- Part of the right shoulder of a robot that boxes: the front side of the fork in which the upper arm swings sideways.
- Datum: the shoulder's main axis, seen from the front, with distances measured outward (to the left) from the robot's middle along that axis.
- The fork's base plate ends at 59.6 mm. A 4 mm square bar on it, behind this piece, has M2 threads at 61.6 mm: on the axis, and 9 and 18 mm above and below it.
- The arm's pivot lies at 96.5 mm, 16.5 mm below the axis. It runs in a flanged ball bearing, 8 mm outside, with the flange in front.
- The arm turns 1.4 mm behind the rear face. This piece is fitted last, from the front.
- A blow can press 68 N on the bearing, even straight backwards.
- 40 a year.

A blow straight backwards bends this plate about the bar's edge, 32.9 mm from the pivot, so it should be broad there and may narrow towards the bearing. It starts 40 mm high at the base and tapers to a round end of 11.5 mm radius about the pivot.

In 1.5 mm aluminium, 68 N gives 68 x 32.9 / (40 x 1.5² / 6) = 149 MPa at that edge. The yield is about 240 MPa. A 1 mm plate would reach 336 MPa and stay bent.

Being flat, the plate can be put on from the front after the arm is in place. It is laser-cut, and the bearing's seat is reamed to 7.99 mm for a press fit, with the lead-in on the flange's side. Five countersunk M2 screws spread the hold over the full height of the bar.

The part in FreeCAD (millimetres):

```python
"""Front cheek mirrored."""

import FreeCAD as App
import Part
from FreeCAD import Vector
from math import acos, atan2, cos, sin

T = 1.5                             # the plate's thickness
BAR = 4                             # square corner bar
INSET = BAR / 2                     # from a wall to the screws in its corner bar
M2_HOLE = 2.2
SUNK_HEAD = 3                       # JCIS 10-70 type 1 countersunk head, M2
LEAD_IN = 0.3
BEARING_D = 8
SEAT = BEARING_D - 0.01                                         # reamed for a press fit
HORN_TOP = 7
HORN_FLOAT = 0.3                    # more than the heights of horn and spline stray
RING_STACK = HORN_TOP + HORN_FLOAT  # from the servo's top face to the turning plate
LOBE = 11.5
MOUNT = 50.8                                                    # along the pitch axis to the servo's top face
YOKE_BASE = MOUNT + RING_STACK
YOKE_H = 40
YOKE_ROLL = (96.5, -16.5)                                       # the roll axis, along and across the pitch axis
CHEEK_ROW = (-18, -9, 0, 9, 18)
CHEEK_SCREWS = [(YOKE_BASE + T + INSET, z) for z in CHEEK_ROW]


def lobe_tangent(corner, side):
    """Where the line from a corner touches the lobe; side is 1 or -1."""
    centre = Vector(*YOKE_ROLL, 0)
    d = corner - centre
    angle = atan2(d.y, d.x) + side * acos(LOBE / d.Length)
    return centre + Vector(cos(angle), sin(angle), 0) * LOBE


def countersink(x, y, radius, head_radius):
    """A through hole with a 90 degree countersink in the plate's top face."""
    depth = head_radius - radius
    hole = Part.makeCylinder(radius, 2 * T, Vector(x, y, -T))
    sink = Part.makeCone(radius, head_radius, depth, Vector(x, y, T - depth))
    return [hole, sink]


def sunk_holes(points):
    """For M2 countersunk screws."""
    return [s for x, y in points for s in countersink(x, y, M2_HOLE / 2, SUNK_HEAD / 2)]


def bearing_seats(points):
    """Reamed for MF83 bearings, with a lead-in on the flange's side."""
    return [s for x, y in points for s in countersink(x, y, SEAT / 2, BEARING_D / 2 + LEAD_IN)]


def cheek_outline():
    root = YOKE_BASE + T
    bottom = Vector(root, -YOKE_H / 2, 0)
    corner = Vector(root + BAR, YOKE_H / 2, 0)
    top = Vector(root, YOKE_H / 2, 0)
    start = lobe_tangent(bottom, 1)
    end = lobe_tangent(corner, -1)
    tip = Vector(YOKE_ROLL[0] + LOBE, YOKE_ROLL[1], 0)
    return Part.Face(Part.Wire([
        Part.LineSegment(bottom, start).toShape(),
        Part.Arc(start, tip, end).toShape(),
        Part.LineSegment(end, corner).toShape(),
        Part.LineSegment(corner, top).toShape(),
        Part.LineSegment(top, bottom).toShape(),
    ]))


def make_front_cheek():
    plate = cheek_outline().extrude(Vector(0, 0, T))
    corner = Vector(YOKE_BASE + T + BAR, YOKE_H / 2, T / 2)
    plate = plate.makeFillet(2, [e for e in plate.Edges if e.CenterOfMass.distanceToPoint(corner) < 0.01])
    return plate.cut(bearing_seats([YOKE_ROLL]) + sunk_holes(CHEEK_SCREWS))


part = make_front_cheek()

result = part.mirror(Vector(0, 0, 0), Vector(1, 0, 0))
Part.show(result)
```
